Cables up to 7 mm thick, plugged in at both ends, run down the back of a rack and have to be laid into holders from the side. Each holder carries 2.5 kg of cable and sits on a flat steel face, held at one point. Some are clamped under an existing M8 screw with a 15 mm washer; two such screws lie 64 mm apart, one above the other, each with its own holder. Others are held by an M6 screw that comes through the face from behind, so the holder must provide the thread. One design serves all places, either way up, and may stand out 110 mm at most. The rack is indoors and uses eight, which makes 16,000 a year.

Because the cables can't be threaded through, the holder is an open loop: 18 x 2 mm S235 strip folded to 85 x 40 mm. One end turns in and stands 6 mm high inside the loop. The other comes down about 16 mm and then flares out at 40 degrees as a tongue that guides the cable in. The gap between them is 7.9 mm. Either end keeps the cables in, so the loop works both ways up. The tongue's tip stands 97 mm out, and at 40 mm high two loops fit on screws 64 mm apart.

With 25 N at the far end, the leg's root sees 25 × 82 = 2,050 N mm over 12 mm³, or 171 MPa. A hard knock will still bend it.

One 8.7 mm hole in the back does both jobs: it takes an M6 clinch nut or passes the M8 screw. At 16,000 a year a progressive die pays, so every bend has the same radius. Ends are rounded 2 mm for the cables' sake, and the hook is powder coated.

The part in FreeCAD (millimetres):

```python
"""Cable hook. Open loop of strip with a flared mouth; its hole takes an M6 clinch nut or passes an M8 screw. Origin: the screw, on its back."""

from math import cos, radians, sin, tan
import FreeCAD as App
import Part
from FreeCAD import Vector

T = 2
R = 2  # inside radius of the bends
CLINCH_M6 = 8.7
HOOK_W, HOOK_L, HOOK_H = 18, 85, 40
HOOK_STOP, HOOK_DROP, HOOK_TONGUE, HOOK_FLARE = 7, 16, 19, 40
HOOK_CORNER = 2

x, z = HOOK_L - T / 2, (HOOK_H - T) / 2
knee = z - HOOK_DROP
tip = (x + HOOK_TONGUE * sin(radians(HOOK_FLARE)), knee - HOOK_TONGUE * cos(radians(HOOK_FLARE)))


def side(d):
    """Sharp corners of one face of the strip, at d outward from its middle line."""
    return [
        (x + d, HOOK_STOP - z),
        (x + d, -z - d),
        (T / 2 - d, -z - d),
        (T / 2 - d, z + d),
        (x + d, z + d),
        (x + d, knee + d * tan(radians(HOOK_FLARE / 2))),
        (tip[0] + d * cos(radians(HOOK_FLARE)), tip[1] + d * sin(radians(HOOK_FLARE))),
    ]


outer, inner = side(T / 2), side(-T / 2)
points = [Vector(px, -HOOK_W / 2, pz) for px, pz in outer + inner[::-1]]
profile = Part.Face(Part.makePolygon(points + points[:1]))
hook = profile.extrude(Vector(0, HOOK_W, 0))

# The knee bends the other way, so its inside is on the outer face
bends = [(inner[1:5] + outer[5:6], R), (outer[1:5] + inner[5:6], R + T)]
for corners, radius in bends:
    middles = [Vector(px, 0, pz) for px, pz in corners]
    edges = [e for e in hook.Edges if any(e.CenterOfMass.isEqual(m, 1e-4) for m in middles)]
    hook = hook.makeFillet(radius, edges)

# Corners of the two ends: the only straight edges as short as the sheet is thick
hook = hook.makeFillet(HOOK_CORNER, [e for e in hook.Edges if abs(e.Length - T) < 1e-4])
hook = hook.cut(Part.makeCylinder(CLINCH_M6 / 2, T, Vector(0, 0, 0), Vector(1, 0, 0)))

result = hook
Part.show(result)
```
